A floating carrier in a greased planetary gearbox needs a sliding stop at each end, and this part is that stop. It lies in a recess of a steel disc, 18.2 mm across and 1.2 mm deep, whose floor has a 13 mm hole for a sun gear. The face that it rubs against, steel at one end and aluminium at the other, stands 0.5 mm from the disc's rim, and the carrier should float 0.2 mm each way. On the steel face, open pin holes begin 10.3 mm from the axis. Sliding speed is up to 100 rpm. The gears give no thrust, so the load is little more than the carrier's weight of about 1.4 N. Two go into each gearbox, 20,000 a year.

The load is tiny, but the washer slides for life against steel and aluminium with only packed grease. Phosphor bronze runs against both without seizing. A needle thrust bearing would cost more and need more room than the 1.7 mm between the recess floor and the opposite face.

Thickness follows from that room: 1.7 mm less 0.2 mm of float is 1.5 mm, so the washer stands 0.3 mm out of its recess. The length tolerances of the gearbox's parts add up and can use up that float, so the washer at the aluminium end is picked from strip 0.2 mm thinner or thicker, 1.3 or 1.7 mm, where the carrier's float asks for it. The outside is 18 mm, 0.1 mm clear of the recess all round, and its edge stays 1.3 mm inside the pin holes, so it never runs over their edges. The 13 mm bore matches the hole in the recess's floor and leaves the sun's path free.

A plain ring in strip thickness is blanked in one stroke and tumbled to take off the burr, which would otherwise scrape the opposite face.

The model, in CadQuery:

```python
"""Thrust washer."""

import cadquery as cq

cheek_bore = 13
thrust_d = 18
thrust_t = 1.5

result = cq.Workplane("XY").circle(thrust_d / 2).circle(cheek_bore / 2).extrude(thrust_t)
```
